Users pour purified water from a five-litre can into the top of our steriliser, and this part leads it to the tank inside. It only ever meets cold water and an occasional wipe with detergent.

Measure from the top face of the deck, on the filler's axis. The deck is 1.2 mm steel with an 80.5 mm hole. The tank's top lies 96 mm below. It carries a rubber grommet with a 15 mm bore, from 94 to 101 mm down; the part must seal in it by being pushed in from above. Spills on the deck must not run into the cabinet.

A console ends 51 mm in front of the axis. Tank space below the grommet is free. We build 600 machines a year.

It has to be a funnel with a long spout, fitted from above in one push. I mould it in ABS, which is enough for cold water, with an even 2 mm wall. The tool is small, with a core that pulls straight up.

A 96 mm flange lies on the deck round the 80.5 mm hole, so a bead of sealant under it keeps spills out. It stays 3 mm clear of the console. The funnel is 80 mm across outside at the mouth and about 76 inside, wide enough to pour into from a can.

The spout tapers from 20 mm at the funnel to 15 mm at its end, 110 mm below the deck. The taper is the moulding's draft and also the seal: the end is just as wide as the grommet's 15 mm bore, so it starts easily, and where the grommet sits the spout is about 16 mm, so the rubber is stretched by nearly 1 mm. The end stands 9 mm below the grommet, so drips fall clear of it.

The part in CadQuery (millimetres):

```python
"""Filler."""

from math import sin, tan
import cadquery as cq

FILLER_D = 96
FILLER_MOUTH = 80
FILLER_T = 2
SPOUT_D = 16
SPOUT_L = 110


def strip(points, thickness):
    """The section of a sheet that lies on the right of a path, rounded where a point has a radius as its third number."""
    ends = [cq.Vector(*p[:2]) for p in points]
    up = cq.Vector(0, 0, 1)
    near, far = [[ends[0]]], [[ends[0] + (ends[1] - ends[0]).normalized().cross(up) * thickness]]
    for before, corner, after, (_, _, r) in zip(ends, ends[1:], ends[2:], points[1:-1]):
        a, b = (before - corner).normalized(), (after - corner).normalized()
        half = a.getAngle(b) / 2
        middle = (a + b).normalized()
        centre = corner + middle * (r / sin(half))
        arc = [corner + a * (r / tan(half)), centre - middle * r, corner + b * (r / tan(half))]
        # the right side is the outside of a left turn
        far_r = r + thickness if b.cross(a).z > 0 else r - thickness
        near.append(arc)
        far.append([centre + (p - centre) * (far_r / r) for p in arc])
    near.append([ends[-1]])
    far.append([ends[-1] + (ends[-1] - ends[-2]).normalized().cross(up) * thickness])

    section = cq.Workplane("XZ").moveTo(ends[0].x, ends[0].y)
    for start, *arc in near[1:] + [p[::-1] for p in reversed(far)]:
        section = section.lineTo(start.x, start.y)
        if arc:
            section = section.threePointArc(*arc)
    return section.close()


mouth, spout = FILLER_MOUTH / 2, SPOUT_D / 2
section = [(FILLER_D / 2, 0), (mouth, 0, 1), (mouth - 3, -13, 6), (spout + 2, -32, 4), (spout - 0.5, -SPOUT_L)]
result = strip(section, FILLER_T).revolve(360, (0, 0, 0), (0, 1, 0))
```
